A soft aluminium tab, 6 mm wide and 0.2 mm thick, is riveted to the foot of a terminal post in a capacitor. We need a part that goes between the tab and the rivet head, so that the head cannot tear the tab and the contact is pressed over its full width.

The post's stub is 3 mm across and passes through a 3.2 mm hole in the tab. It is upset to a head 4.5 mm across and 0.8 mm high. A plastic peg stands 3.6 mm from the stub's axis. The tab's first fold is 3.8 mm below the post's foot, so head and part together must end above that. The joint sits in borate electrolyte, which must not corrode it, and carries 4 A. There are two joints in each capacitor: 400,000 a year.

A flat washer does this job. The electrolyte asks for aluminium, and 1050-H14 sheet is hard enough to spread the rivet's load over the soft tab.

It is 6 mm across, the width of the tab, and stays 0.6 mm clear of the peg. The 3.2 mm hole matches the tab's and slips over the 3 mm stub; the 4.5 mm head then overlaps it by 0.65 mm all round. At 0.76 mm thick, washer, tab and head end about 1.8 mm below the post's foot, well above the fold.

At 400,000 a year it is pierced and blanked in one stroke of a compound die, which keeps hole and rim concentric. The rim is 1.4 mm wide, nearly twice the thickness, so it blanks without distorting. The washers are then tumbled, since a burr would cut into the 0.2 mm tab.

CAD program (build123d, mm):

```python
"""Rivet washer."""

from build123d import *

STUB_D = 3
WASHER_D, WASHER_T, EYE_D = 6, 0.76, STUB_D + 0.2
UP = (Align.CENTER, Align.CENTER, Align.MIN)

with BuildPart() as washer:
    Cylinder(WASHER_D / 2, WASHER_T, align=UP)
    Hole(EYE_D / 2)

result = washer.part
```
